Each end of the robot needs a shell that yields when it meets a window frame. From the robot's centre, y outward, z from the glass: it slides 3 mm inward on four bosses, 6.2 mm across, at (±88, 113) and (±116.8, 78), between faces at z 56.8 and 59.3. Springs push it out at (±75, 122), z 24, through slits 1.8 mm wide, open at the top. Light gates at (±62, 118.5), with 3 mm slots from z 23.9 up to their open top at z 27.5, must trip after 1.2 mm. Corner sensors, with 20.4 mm posts at (±124, 124) up to z 16.7, hang at z 27 from 2.2 mm screws at (±119, 104) and (±104, 119). A spray panel, 80 mm wide at z 21 and 100 mm at z 38, shows in the end. Fixed side panels stop at y 64.4, but tongues run on behind the shell's sides to y 74.5, out to x 129.2. The chassis ends at y 125 in a rim up to z 19, which the blades must pass over. At the rear, two pillars at (±24, 104), 11 mm across at the foot, rise past the shell's top to a rope plate at z 63.3, with the cord's fittings between them. Stalled tracks push with 110 N. Stay within 135 mm each way. 300,000 a year.

It is a U-shaped ABS shell with 2 mm walls, injection moulded, with its end leaning 2.5° and its sides 1° for release.

A 2 mm flange at the top runs in the 2.5 mm gap. Its four slots are 9.4 mm long, so the bosses stop it at both ends of the 3 mm stroke. At 110 N each boss takes 28 N, about 3.8 MPa on the 1.2 mm of edge below the slot's chamfer. The flange is cut away in the middle for the rope plate's pillars and the cord's fittings at the rear.

Two blades reach down into the slits. With about 0.25 mm a side, they guide the shell sideways, and the springs bear on them. Their bevelled feet push the springs back as the shell is lowered in. Two shorter blades trip the gates.

Hollow pillars take the sensor screws from above. The corners are notched round the posts. The side walls end about 5 mm from the panels, which leaves 2 mm after the stroke.

The part in CadQuery (millimetres):

```python
"""Bumper."""

import math
import cadquery as cq

WALL = 2.0
DRAFT, FINE_DRAFT, SHUT_OFF = 1.0, 0.6, 4.0
PLAY = 0.3
BIG_BOSS = 6.2
SMALL_CLEAR = 2.6
SKIN_X, SKIN_Y, SKIN_R = 133.0, 131.7, 8.0  # half sizes at the bumpers' lower edge
SKIRT_Z, SHOULDER_Z, END_LEAN = 9.5, 59.0, 2.5
SHOULDER_HALF, SHOULDER_SLOPE = 126.3, 0.3
FACET_CENTRE, FACET_R, FACET_LEAN = 85.0, 49.8, 33.7  # the cone that cuts each bumper corner
COVER_HALF = 125.0
COVER_R = 21.0
COVER_Z = SHOULDER_Z + PLAY
DISC_Z = 71.5
BUMPER_END, BUMPER_TRAVEL, BUMPER_OPENING = 69.0, 3.0, (109.0, 107.0)
POST_AT = 124.0
POST_R = 10.2
POST_TOP = 16.7
NOTCH_FROM = 118.0
POST_LUG, POST_LUG_Z = (10.6, -17.7), 27.0  # across and along the diagonal
PANEL_WINDOW = ((40.0, 21.0), (50.0, 38.0))
BUMPER_SPRING_X, BUMPER_SPRING_Y, BUMPER_SPRING_Z = 75.0, (108.0, 122.0), 24.0
BLADE_RAMP = (1.2, 1.8)
GATE_X, GATE_Y, GATE_Z, FLAG_GAP = 62.0, 118.5, 21.5, 1.2
SMALL_BOARD_T = 1.2
RIM_Z = 19.0
GUIDES = [(sx * x, y) for x, y in ((88.0, 113.0), (116.8, 78.0)) for sx in (1, -1)]  # pillars that guide the bumpers


def tan(degrees):
    return math.tan(math.radians(degrees))


def both_sides(spots):
    return [(side * x, y) for side in (1, -1) for x, y in spots]


CORNER_PILLARS = [(POST_AT + (POST_LUG[1] + side * POST_LUG[0]) / math.sqrt(2), POST_AT + (POST_LUG[1] - side * POST_LUG[0]) / math.sqrt(2)) for side in (1, -1)]
NOZZLE_Z = (PANEL_WINDOW[0][1] + PANEL_WINDOW[1][1]) / 2


def rounded(half_x, half_y, radius, z):
    outline = cq.Sketch().rect(2 * half_x, 2 * half_y).vertices().fillet(radius)
    return outline.moved(cq.Location(cq.Vector(0, 0, z)))


def span(x0, x1, y0, y1, z0, z1, angle=0.0):
    """A block drawn from z0 to z1 and narrowing by the draft angle on its way."""
    return (
        cq.Workplane("XY", origin=((x0 + x1) / 2, (y0 + y1) / 2, z0))
        .rect(abs(x1 - x0), abs(y1 - y0))
        .extrude(z1 - z0, taper=angle)
    )


def pins(spots, d, z0, z1, angle=0.0):
    return cq.Workplane("XY", origin=(0, 0, z0)).pushPoints(spots).circle(d / 2).extrude(z1 - z0, taper=angle)


def skin(inset=0.0):
    """The body that the bumpers are cut from, or the room so far inside it."""
    low, rise, top = SKIRT_Z - inset, SHOULDER_Z - SKIRT_Z, SHOULDER_Z + 1
    body = cq.Workplane("XY").placeSketch(
        rounded(SKIN_X - inset, SKIN_Y - inset, SKIN_R - inset, low),
        rounded(SKIN_X - inset - rise * tan(DRAFT), SKIN_Y - inset - rise * tan(END_LEAN), SKIN_R - inset, SHOULDER_Z - inset),
    ).loft(ruled=True)

    facet = FACET_R + SHOULDER_Z * tan(FACET_LEAN) - inset / math.cos(math.radians(FACET_LEAN))
    facet_top = facet - top * tan(FACET_LEAN)
    facets = cq.Workplane("XY").placeSketch(
        rounded(FACET_CENTRE + facet, FACET_CENTRE + facet, facet, 0),
        rounded(FACET_CENTRE + facet_top, FACET_CENTRE + facet_top, facet_top, top),
    ).loft(ruled=True)

    spread = (SHOULDER_Z - inset) / SHOULDER_SLOPE
    spread_top = spread - top / SHOULDER_SLOPE
    shoulder_r = COVER_R + SHOULDER_HALF - COVER_HALF
    shoulder = cq.Workplane("XY").placeSketch(
        rounded(SHOULDER_HALF + spread, SHOULDER_HALF + spread, shoulder_r + spread, 0),
        rounded(SHOULDER_HALF + spread_top, SHOULDER_HALF + spread_top, shoulder_r + spread_top, top),
    ).loft(ruled=True)
    return body.intersect(facets).intersect(shoulder)


END_WALL = cq.Plane(
    origin=(0, SKIN_Y - (NOZZLE_Z - SKIRT_Z) * tan(END_LEAN), NOZZLE_Z),
    xDir=(-1, 0, 0),
    normal=(0, 1, tan(END_LEAN)),
)  # z points out of the front bumper


def nozzle_window():
    (low_half, low), (high_half, high) = PANEL_WINDOW
    half_h = (high - low) / 2
    corners = [(-low_half, -half_h), (low_half, -half_h), (high_half, half_h), (-high_half, half_h)]
    return cq.Sketch().polygon(corners + corners[:1]).vertices().fillet(3)


under, foot, face, (reach, rise) = SHOULDER_Z - WALL, RIM_Z + 0.5, BUMPER_SPRING_Y[1], BLADE_RAMP
ramp = (
    cq.Workplane("YZ", origin=(-100, 0, 0))
    .polyline([(face + reach, foot), (face - reach, foot + 2 * rise), (face - reach, foot)])
    .close()
    .extrude(200)
)
mid_skin = skin(WALL / 2)
bumper = skin().cut(skin(WALL))

# blades that run in the chassis's slits and bear on the return springs, and flags for the light gates
for x in (BUMPER_SPRING_X, -BUMPER_SPRING_X):
    blade = span(x - 1, x + 1, face - 0.37, SKIN_Y, under + 1, foot, FINE_DRAFT)
    bumper = bumper.union(blade.intersect(mid_skin).cut(ramp))
    bumper = bumper.union(span(x - 1, x + 1, face - 7, face + 1, under, BUMPER_SPRING_Z + 3, FINE_DRAFT))
for x in (GATE_X, -GATE_X):
    flag = span(x - 1, x + 1, GATE_Y + FLAG_GAP - 0.3, SKIN_Y, under + 1, GATE_Z + SMALL_BOARD_T + 2, FINE_DRAFT)
    bumper = bumper.union(flag.intersect(mid_skin))

# what the bumper's walls stop short of: the side panels and the two corner posts
bumper = bumper.cut(span(-200, 200, -200, BUMPER_END + 0.6, 0, DISC_Z, FINE_DRAFT))
for side in (1, -1):
    bumper = bumper.cut(span(side * NOTCH_FROM, side * 150, NOTCH_FROM, 150, SKIRT_Z - 1, POST_TOP + PLAY, SHUT_OFF))
bumper = bumper.cut(pins(both_sides([(POST_AT, POST_AT)]), 2 * POST_R + 1.5, SKIRT_Z - 1, POST_TOP + PLAY, 3))

# the flange that slides under the cover, with its guide slots and the pillars for the corner sensors
opening_x, opening_y = BUMPER_OPENING
bumper = bumper.cut(span(-opening_x, opening_x, -opening_y, opening_y, under - 1, COVER_Z).edges("|Z").fillet(8))
guides = [(x, y + BUMPER_TRAVEL / 2) for x, y in GUIDES]
slot_length, slot_width = BIG_BOSS + 0.2 + BUMPER_TRAVEL, BIG_BOSS + 1
bumper = bumper.cut(
    cq.Workplane("XY", origin=(0, 0, under - 1))
    .pushPoints(guides)
    .slot2D(slot_length, slot_width, 90)
    .extrude(COVER_Z - under + 1)
)
lead_in = (
    cq.Workplane("XY", origin=(0, 0, SHOULDER_Z))
    .slot2D(slot_length + 1.6, slot_width + 1.6, 90)
    .workplane(offset=-0.8)
    .slot2D(slot_length, slot_width, 90)
    .loft(ruled=True)
)
for x, y in guides:
    bumper = bumper.cut(lead_in.translate((x, y, 0)))
bumper = bumper.cut(span(-35, 35, 0, opening_y + 8, under - 1, COVER_Z).edges("|Z").fillet(4))  # room for the rope plate's pillars

pillars = both_sides(CORNER_PILLARS)
bumper = (
    bumper.union(pins(pillars, 9.4, under, POST_LUG_Z, DRAFT))
    .cut(pins(pillars, 6.2, SHOULDER_Z, POST_LUG_Z + WALL, DRAFT))
    .cut(pins(pillars, SMALL_CLEAR, POST_LUG_Z, under))
)
bumper = bumper.cut(
    cq.Workplane(END_WALL).workplane(offset=1).placeSketch(nozzle_window()).extrude(-WALL - 1.5, taper=SHUT_OFF)
)

result = bumper
```
